This housing is the fixed base of a waterjet head's upright axis, 150 a year, and must keep spray out while it carries 82 N m of drive torque and a 150 N knock 236 mm below its underside. Measured from the axis and the underside, it seats a hollow reducer at 12 mm height (90 mm pilot, 95 mm rim above, twelve M3 on 84 mm, a 75 mm output flange passing down), takes a flange below (96 mm spigot 2 mm high, ten M3 on 109 mm), and a cover at 42 mm height with M4 screws at x −103 and 49, y ±51. A motor carrier stands on the same top face with M5 screws at x −61.8, y ±38, its 23 mm pinion hub reaching down to 31 mm; a mounting plate bolts to the rear face at y 58 with M8 at x −48.5 and 38.5, heights 9 and 35; and two flat leads need a 14 mm wide way up beside the reducer, midway between two of its screws. The threads of those two screws run through the floor, for the leads' guide is screwed into them from below. Two 4 mm dowels at x −106, y ±22 place the cover, two 6 mm dowels at x −31 and 21, height 22, place the mounting plate, and an M4 screw in the top face at x 40, y −37 earths the housing.

The job is a set of accurate seats round one axis, so I mill it from 6061-T6 billet in three set-ups; 150 a year does not repay a casting pattern. The block is 172 × 116 × 42 mm.

Under the reducer the floor is 12 mm thick. After the flange's 2.5 mm recess, 9.5 mm of M3 thread remains for the reducer's screws. A 77 mm bore passes the 75 mm output flange with 1 mm all round, and the 98 mm room above clears the 95 mm rim by 1.5 mm. A 54 mm wide slot runs out from the room for the pinion's hub.

At the axis the rear wall is only 9 mm thick. The M8 holes therefore sit toward the ends, where at least 23 mm of metal lies behind the face. The lead channel passes between two reducer screws. A groove 2 mm wide and 1.15 mm deep in the top face takes a 1.5 mm sealing cord.

The model, in CadQuery:

```python
"""Gearbox body."""

import math
import cadquery as cq

LEAD_IN, EDGE = 0.5, 0.8  # chamfers of seats and of outside edges
PITCH = {3: 0.5, 4: 0.7, 5: 0.8, 6: 1, 8: 1.25, 12: 1.75}
GROOVE_W = 2
GROOVE_H = 1.15


def ring(radius, count, start=0):
    return [(radius * math.cos(a), radius * math.sin(a)) for a in (math.radians(start + 360 * k / count) for k in range(count))]


def pairs(xs, y):
    return [(x, side * y) for x in xs for side in (-1, 1)]


def belt_centres(wheel, pinion, belt):
    """The centre distance at which a belt with so many teeth is taut."""
    step, centres = (wheel - pinion) * BELT_PITCH / math.tau, 60
    for _ in range(20):
        slope = math.asin(step / centres)
        centres = ((belt - (wheel + pinion) / 2) * BELT_PITCH / 2 - step * slope) / math.cos(slope)
    return centres


BELT_PITCH = 5
C_TEETH = (36, 24, 55)
C_MOTOR_X = -belt_centres(*C_TEETH)
LEAD_WAY = 14
LEAD_ANGLE = 234
CHANNEL_Z, CHANNEL_R = 5, (47.5, 56)  # the way on under the reducer: its floor, how far it is open below, and its end
C_GEAR = dict(ring=90, holes=ring(42, 12, LEAD_ANGLE + 15))
BOX_H = 42
BOX_X = (-113, 59)
BOX_HALF = 58
BOX_R = 16
BOX_FLOOR, BOX_SEAT_H, BOX_ROOM_D, BOX_BORE_D = 12, 4, 98, 77
BOX_BELT_X, BOX_BELT_HALF = (-90, -20), 27
BOX_SEAL = ((-98, 53), 52, 24)
HOOD_SCREWS = pairs((-103, 49), 51)
HOOD_DOWELS = pairs((-106,), 22)
BOX_EARTH = (40, -37)
PLATE_X = -5
PLATE_SCREWS = [(PLATE_X + side * 43.5, z) for side in (-1, 1) for z in (9, 35)]
PLATE_DOWELS = [(PLATE_X + side * 26, 22) for side in (-1, 1)]
MOUNT_SCREWS = pairs((0,), 38)
FLANGE_PILOT = 96
FLANGE_PILOT_H = 2
FLANGE_SCREWS = ring(54.5, 10)
SPINDLE_D = 45


def slab(xs, half, z, height, radius, corners="|Z"):
    """A block about the x axis, standing on z, with rounded corners."""
    return (
        cq.Workplane("XY", origin=(sum(xs) / 2, 0, z))
        .rect(xs[1] - xs[0], 2 * half)
        .extrude(height)
        .edges(corners)
        .fillet(radius)
    )


def groove(xs, half, radius):
    w, z = GROOVE_W / 2, BOX_H - GROOVE_H
    outer = slab((xs[0] - w, xs[1] + w), half + w, z, GROOVE_H, radius + w)
    inner = slab((xs[0] + w, xs[1] - w), half - w, z, GROOVE_H, radius - w)
    return outer.cut(inner)


def holes(plane, points, d, depth):
    """Round holes; the sign of the depth is the way along the plane's normal."""
    return cq.Workplane(plane).pushPoints(points).circle(d / 2).extrude(depth)


def tapped(plane, points, size, depth):
    core_depth = depth + math.copysign(2 * PITCH[size], depth)
    return holes(plane, points, size, depth).union(holes(plane, points, size - PITCH[size], core_depth))


def seat(z, d, depth):
    """A round seat about the z axis with a lead-in at its mouth."""
    lead = math.copysign(LEAD_IN, depth)
    return (
        cq.Workplane("XZ", origin=(0, 0, z))
        .polyline([(0, 0), (d / 2 + LEAD_IN, 0), (d / 2, lead), (d / 2, depth), (0, depth)])
        .close()
        .revolve(360, (0, 0), (0, 1))
    )


def box_room():
    z = BOX_FLOOR + BOX_SEAT_H
    belt = slab(BOX_BELT_X, BOX_BELT_HALF, z, BOX_H, 20, "|Z and <X")
    return cq.Workplane("XY", origin=(0, 0, z)).circle(BOX_ROOM_D / 2).extrude(BOX_H).union(belt)


def lead_channel(end, z, height):
    return slab((SPINDLE_D / 2, end), LEAD_WAY / 2, z, height, 4.5).rotate((0, 0, 0), (0, 0, 1), LEAD_ANGLE)


def shifted(points, dx):
    return [(x + dx, y) for x, y in points]


BOTTOM = cq.Plane(origin=(0, 0, 0), xDir=(1, 0, 0), normal=(0, 0, 1))
FLOOR = cq.Plane(origin=(0, 0, BOX_FLOOR), xDir=(1, 0, 0), normal=(0, 0, 1))
TOP = cq.Plane(origin=(0, 0, BOX_H), xDir=(1, 0, 0), normal=(0, 0, 1))
BACK = cq.Plane(origin=(0, BOX_HALF, 0), xDir=(1, 0, 0), normal=(0, -1, 0))

body = (
    slab(BOX_X, BOX_HALF, 0, BOX_H, BOX_R)
    .faces("<Z").edges().chamfer(EDGE)
    .faces(">Z").edges().chamfer(LEAD_IN)
)

body = (
    body.cut(box_room())
    .cut(seat(BOX_FLOOR + BOX_SEAT_H, C_GEAR["ring"], -BOX_SEAT_H))
    .cut(holes(BOTTOM, [(0, 0)], BOX_BORE_D, BOX_FLOOR))
    .cut(seat(0, FLANGE_PILOT, FLANGE_PILOT_H + 0.5))
    .cut(lead_channel(CHANNEL_R[1], CHANNEL_Z, BOX_H))
    .cut(lead_channel(CHANNEL_R[0], 0, CHANNEL_Z))
    .cut(groove(*BOX_SEAL))
)

body = (
    body.cut(holes(FLOOR, C_GEAR["holes"], 3, -BOX_FLOOR))
    .cut(tapped(BOTTOM, FLANGE_SCREWS, 3, 7))
    .cut(tapped(TOP, HOOD_SCREWS, 4, -12))
    .cut(tapped(TOP, shifted(MOUNT_SCREWS, C_MOTOR_X), 5, -9))
    .cut(tapped(TOP, [BOX_EARTH], 4, -8))
    .cut(holes(TOP, HOOD_DOWELS, 4, -6))
    .cut(tapped(BACK, PLATE_SCREWS, 8, 12))
    .cut(holes(BACK, PLATE_DOWELS, 6, 8))
)

result = body
```
